- Front plate of a robot's hand: carries the last motor behind it and the last reducer in front.
- Datum: rear face, on the J6 axis; u across, v up, z forward.
- Wrist body behind: end face 86 × 110, open in the middle over 64 × 95; M5 threads at (±34, ±45), 5 mm pins at (37.5, 30) and (−37.5, −24). Flange sealant closes this joint.
- Motor: 60 square, face z 10, spigot Ø50, 4 M5 on Ø70 at 45°.
- Reducer: face z 21, spigot Ø60, flange Ø98, 12 M4 on Ø85 from 0°. Both joints hold grease.
- Cable bracket on the rear: M4 at (0, 36).
- Zero gauge of J6: a slot 6 wide and 5 deep in the front face at u 0, from v −47 out through the lower edge. The tool flange has its fellow.
- The hand tilts ±115° about an axis 86 behind the datum, between fork cheeks at u ±46. Their ends are rounded at 75 from that axis; with the hand straight, they run back from it with straight edges to a 64 radius 160 behind it.
- Tilt torque 178 N m at peak. IP54. 600 a year.

Motor and reducer must share one axis, so I bore both seats in one plate, milled from 6061-T6 in two set-ups. At 600 a year that needs no casting pattern.

The corners swing between the fork's cheeks. The plate is therefore 86 mm wide, 3 mm clear on each side, and 110 mm high like the wrist body. The reducer's screw circle needs more width, so a Ø93 boss swells past the sides. It is wider than the gap only close to the axis, where it passes outside the cheeks' 75 mm radius and, at full tilt, about 2 mm clear of their straight edges.

The plate is 14 mm thick and the boss 21. A 62 mm square pocket, 10 mm deep, sinks the motor and leaves 11 mm of metal for its M5 threads. Four M5 screws, sunk flush, hold the plate: 178 N m over about 100 mm pulls roughly 0.9 kN on each of two, against 10 kN of preload. The pins lie unevenly, so the plate fits one way only.

The model, in CadQuery:

```python
"""J6 plate."""

import math
import cadquery as cq

LEAD_IN = 0.5
PITCH = {4: 0.7}
CLEAR = {5: 5.5}
CORD, THIN_CORD, SQUEEZED = 2, 1.5, 0.8  # O-rings, and the share of the cord that is left between the faces
SEAL_GAP = SQUEEZED * CORD
DOWELS = {5: 12}  # diameter and length; half of each stands in either piece
ZERO_SLOT = 6  # a flat gauge lies in the slots on both sides of a joint when its axis stands at zero


def circle_of(count, diameter, first=0, centre=(0, 0)):
    return [polar(diameter / 2, first + 360 * k / count, centre) for k in range(count)]


def polar(radius, angle, centre=(0, 0)):
    return centre[0] + radius * math.cos(math.radians(angle)), centre[1] + radius * math.sin(math.radians(angle))


def grid(us, vs):
    return [(u, v) for u in us for v in vs]


def corners(points):
    """The outline of an anticlockwise polygon (u, v, corner radius). Hollow corners get a negative radius."""
    circles = []
    for k, (u, v, r) in enumerate(points):
        here = cq.Vector(u, v)
        a, b = ((cq.Vector(*p[:2]) - here).normalized() for p in (points[k - 1], points[(k + 1) % len(points)]))
        centre = here + (a + b) * (r / abs(a.cross(b).z))
        circles.append((centre.x, centre.y, math.copysign(r, -a.cross(b).z)))
    return circles


def seal_mouth(d, cord=CORD):
    return d + 3 * cord


def both_sides(points):
    return points + [(-u, *rest) for u, *rest in points[::-1] if u]


MOTOR_PILOT, MOTOR_CIRCLE = 50, 70
WRIST_HALF = 44
WRIST_RADIUS = 55
J6_PLATE_SCREWS, J6_PLATE_DOWELS = grid((-34, 34), (-45, 45)), [(37.5, 30), (-37.5, -24)]  # the dowels fit one way only
J6_PLATE_THICK, J6_BOSS, J6_MOTOR_SEAT = 14, (93, 21), 10
J6_PLATE_END = corners(both_sides([(WRIST_HALF - 1, 0, 3), (WRIST_HALF - 1, WRIST_RADIUS - 5, 3), (WRIST_HALF - 6, WRIST_RADIUS, 3)]))[1:-1]
J6_PLATE_HALF = [(0.5, 0, J6_BOSS[0] / 2), (WRIST_HALF + 11, 23, -12), *J6_PLATE_END, (-WRIST_HALF - 11, 23, -12)]
J6_PLATE = [(s * u, s * v, r) for s in (1, -1) for u, v, r in J6_PLATE_HALF]
J6_CASE_SCREWS = circle_of(12, 85)
J6_TIE_AT = (0, 36)
J6_MOTOR_POCKET = (62, 7)  # side and corner radius


def arcs(circles):
    """For each circle of an outline: where the band meets it, its middle, and where it leaves."""
    normals = []
    for (u, v, r), (p, q, s) in zip(circles, circles[1:] + circles[:1]):
        normals.append(math.degrees(math.atan2(q - v, p - u) - math.acos((r - s) / math.hypot(p - u, q - v))))
    out = []
    for k, (u, v, r) in enumerate(circles):
        sweep = (normals[k] - normals[k - 1]) % 360 - (360 if r < 0 else 0)
        out.append([polar(r, normals[k - 1] + f * sweep, (u, v)) for f in (0, 0.5, 1)])
    return out


def band(circles):
    """The closed outline that runs round the circles (u, v, r)."""
    bends = arcs(circles)
    outline = cq.Workplane("XY").moveTo(*bends[-1][2])
    for a, m, b in bends:
        outline = outline.lineTo(*a).threePointArc(m, b)
    return outline.close()


def spun(profile):
    """A profile of (radius, height), revolved about z."""
    return cq.Workplane("XZ").polyline(profile).close().revolve(360, (0, 0, 0), (0, 1, 0))


def blind_holes(points, d, start, end, drill, more):
    """Tapped or reamed holes; the drill's full diameter goes past the end, and its tip further still."""
    way = math.copysign(1, end - start)
    bottom = end + way * more
    tip = bottom + way * drill / 2 * math.tan(math.radians(20))
    hole = spun([(0, start), (d / 2, start), (d / 2, end), (drill / 2, end), (drill / 2, bottom), (0, tip)]).val()
    return cq.Workplane("XY").pushPoints(points).eachpoint(lambda loc: hole.moved(loc))


def tapped_holes(d, points, start, end):
    return blind_holes(points, d, start, end, round(d - PITCH[d] + 0.001, 1), 2.5 * PITCH[d])


def dowel_holes(d, points):
    return blind_holes(points, d, 0, DOWELS[d] / 2 + 0.5, d - 0.2, 1.5)


plate_top = cq.Workplane("XY", origin=(0, 0, J6_PLATE_THICK))
boss_top = cq.Workplane("XY", origin=(0, 0, J6_BOSS[1]))

# plate and boss, with the motor's pocket underneath
part = band(J6_PLATE).extrude(J6_PLATE_THICK)
part = part.union(cq.Workplane("XY").circle(J6_BOSS[0] / 2).extrude(J6_BOSS[1]))
side, corner = J6_MOTOR_POCKET
part = part.cut(cq.Workplane("XY").rect(side, side).extrude(J6_MOTOR_SEAT).edges("|Z").fillet(corner))

# A pilot bore, opened out at its mouth for an O-ring that the flange squeezes, and the seat above it
mouth, pilot, bore = seal_mouth(MOTOR_PILOT, THIN_CORD) / 2, MOTOR_PILOT / 2, 60 / 2
seal_floor = J6_MOTOR_SEAT + SQUEEZED * THIN_CORD
seat_floor = J6_BOSS[1] - 2.5 - SEAL_GAP
part = part.cut(spun([
    (0, J6_MOTOR_SEAT),
    (mouth, J6_MOTOR_SEAT),
    (mouth, seal_floor),
    (pilot + LEAD_IN, seal_floor),
    (pilot, seal_floor + LEAD_IN),
    (pilot, seat_floor),
    (bore, seat_floor),
    (bore, J6_BOSS[1] - LEAD_IN),
    (bore + LEAD_IN, J6_BOSS[1]),
    (0, J6_BOSS[1]),
]))

# tapped holes and dowels
part = part.cut(tapped_holes(4, J6_CASE_SCREWS, J6_BOSS[1], J6_BOSS[1] - 9))
part = part.cut(tapped_holes(4, [J6_TIE_AT], 0, 7))
part = part.cut(dowel_holes(5, J6_PLATE_DOWELS))

# plate screws, zero slot and motor screws
part = part.copyWorkplane(plate_top).pushPoints(J6_PLATE_SCREWS).cboreHole(CLEAR[5], 10, J6_PLATE_THICK - 8)
part = (
    part.copyWorkplane(plate_top)
    .pushPoints([(0, -(61 + 50) / 2)])
    .slot2D(61 - 50 + ZERO_SLOT, ZERO_SLOT, 90)
    .cutBlind(-5)
)
part = (
    part.copyWorkplane(boss_top)
    .pushPoints(circle_of(4, MOTOR_CIRCLE, 45))
    .hole(5, J6_BOSS[1] - J6_MOTOR_SEAT)
)

result = part
```
